Behind a delivery robot's two compartments stands a frame that holds their tubs, a circuit board and the rear cover. Origin on the floor under the robot's middle, y rearward, z up; places are x, z.

It stands on a floor at z 265, tapped M4 at x ±60 and ±130, y 221, and ends under a roof at z 911, with holes at x ±60, y 221. Two M5 screws for the top cover pass upward at x ±100, y 221.

Its front face is y 205. There it meets tub bosses for 3.5 mm screws at x ±135, z 327.5, 502.5, 613.5 and 868.5, and a shelf with M4 nuts at x ±45 and ±130, z 562.5. Lamp boards, 70 × 38, sit in the same plane at 0, 494.5 and 0, 860.5.

From behind it takes the rear cover's M4 screws at x ±105, z 310, 610 and 850, and a 120 × 80 board at 0, 745, holes 110 × 70. The cover's inside is at y 242. Each tub may press with 50 N. 1,000 a year.

Nearly everything here fastens to one upright plane, so the frame is one flat sheet with bent ends. Aluminium, 2 mm thick, keeps weight low in the upper body, and laser cutting places all the holes in one setting.

The sheet is 340 mm wide. At top and bottom two tabs, each 100 mm wide, bend rearward to y 232. That puts their screws at y 221, in the space behind the tubs, where a driver can reach them.

Rear cover and roof screws need threads that 2 mm of aluminium would not give for long, so M4 nuts are clinched in. The circuit board stands on clinched standoffs. The tub and shelf holes are plain, since the threads are in the other piece.

Openings of 78 × 46 mm leave 4 mm round each lamp board. Two more windows, 160 × 66, lie in free areas and take out weight.

The part in CadQuery (millimetres):

```python
"""Back frame."""

import cadquery as cq

SIDES = (1, -1)
CLEAR = {3: 3.4, 4: 4.5, 5: 5.5, 6: 6.6, 8: 9}
CLINCH_HOLE = 5.4
STANDOFF_HOLE = 4.2
LAMP_BOARD_W = 70
LAMP_BOARD_H = 38
LAMP_LED_Z = 8
UPPER_ROOM_H, UPPER_ROOM_Z, LOWER_ROOM_H, LOWER_ROOM_Z = 315, 741, 235, 415
LINER_BOSS_X = 135
LINER_BOSS_IN = 30
ROOM_LAMP_DROP = 30
REAR_SCREW_X = 105
REAR_SCREW_Z = (310, 610, 850)
CAP_SCREW_AT = [(s * 100, 221) for s in SIDES]
BOARD_EDGE = 5
BODY_FLOOR_Z = 262
BODY_FLOOR_T = 3
BODY_FLOOR_TOP = BODY_FLOOR_Z + BODY_FLOOR_T
SHELF_Z = 549.5
ROOF_Z = 911
SHELF_SCREW_Z = SHELF_Z + 13
BACK_Y, BACK_T, BACK_X, BACK_FLANGE_Y, BACK_SCREW_X, BACK_SCREW_Y = 205, 2, 170, 232, (60, 130), 221
SHELF_BACK_SCREW_X = (-130, -45, 45, 130)
DOOR_BOARD, DOOR_BOARD_Z = (120, 80), 745


def level(z):
    """Workplane in x and y; it looks up."""
    return cq.Workplane("XY", origin=(0, 0, z))


def frontal(y):
    """Workplane in x and z; it looks forward."""
    return cq.Workplane("XZ", origin=(0, y, 0))


def lateral(x):
    """Workplane in y and z; it looks to the right."""
    return cq.Workplane("YZ", origin=(x, 0, 0))


def grid(centre, pitch):
    """Four points round a centre."""
    return [(centre[0] + a * pitch[0] / 2, centre[1] + b * pitch[1] / 2) for a in SIDES for b in SIDES]


def oblongs(points, w, h, radius):
    """Rounded plates as thick as the sheet, in the plane of the back."""
    return (
        frontal(BACK_Y)
        .pushPoints(points)
        .rect(w, h)
        .extrude(-BACK_T, combine=False)
        .edges("|Y")
        .fillet(radius)
    )


def drill(plane, points, d, amount):
    return plane.pushPoints(points).circle(d / 2).extrude(amount, combine=False)


ROOMS = ((LOWER_ROOM_Z, LOWER_ROOM_H), (UPPER_ROOM_Z, UPPER_ROOM_H))


def liner_screws(h):
    return grid((0, 0), (2 * LINER_BOSS_X, h - 2 * LINER_BOSS_IN))


def rear_screws():
    return [(s * REAR_SCREW_X, z) for s in SIDES for z in REAR_SCREW_Z]


def board_holes(size, centre=(0, 0)):
    return grid(centre, (size[0] - 2 * BOARD_EDGE, size[1] - 2 * BOARD_EDGE))


def back_foot_screws():
    return [(s * x, BACK_SCREW_Y) for s in SIDES for x in BACK_SCREW_X]


def back_top_screws():
    return [(s * BACK_SCREW_X[0], BACK_SCREW_Y) for s in SIDES]


def room_lamp_z(z, h):
    return z + h / 2 - ROOM_LAMP_DROP - LAMP_LED_Z


def back_liner_screws():
    return [(x, z + dz) for z, h in ROOMS for x, dz in liner_screws(h)]


t = BACK_T
low, high = BODY_FLOOR_TOP, ROOF_Z

# Bent strip with a flange at the foot and at the top
strip = (
    lateral(BACK_SCREW_X[0] - 15)
    .polyline([
        (BACK_FLANGE_Y, low),
        (BACK_Y, low),
        (BACK_Y, high),
        (BACK_FLANGE_Y, high),
        (BACK_FLANGE_Y, high - t),
        (BACK_Y + t, high - t),
        (BACK_Y + t, low + t),
        (BACK_FLANGE_Y, low + t),
    ])
    .close()
    .extrude(100)
    .edges("|X").edges("<<Y[-2]").fillet(t)
    .edges("|X").edges("<Y").fillet(2 * t)
)

frame = (
    oblongs([(0, (low + high) / 2)], 2 * BACK_X, high - low - 4 * t, 3)
    .union(strip)
    .union(strip.mirror("YZ"))
    .cut(oblongs([(0, room_lamp_z(z, h)) for z, h in ROOMS], LAMP_BOARD_W + 8, LAMP_BOARD_H + 8, 4))
    .cut(oblongs([(0, 362), (0, 645)], 160, 66, 12))
    .cut(drill(frontal(BACK_Y), back_liner_screws(), 4, -t))
    .cut(drill(frontal(BACK_Y), [(x, SHELF_SCREW_Z) for x in SHELF_BACK_SCREW_X], CLEAR[4], -t))
    .cut(drill(frontal(BACK_Y), rear_screws(), CLINCH_HOLE, -t))
    .cut(drill(frontal(BACK_Y), board_holes(DOOR_BOARD, (0, DOOR_BOARD_Z)), STANDOFF_HOLE, -t))
    .cut(drill(level(BODY_FLOOR_TOP), back_foot_screws(), CLEAR[4], t))
    .cut(drill(level(ROOF_Z), back_top_screws(), CLINCH_HOLE, -t))
    .cut(drill(level(ROOF_Z), CAP_SCREW_AT, CLEAR[5], -t))
)

result = frame
```
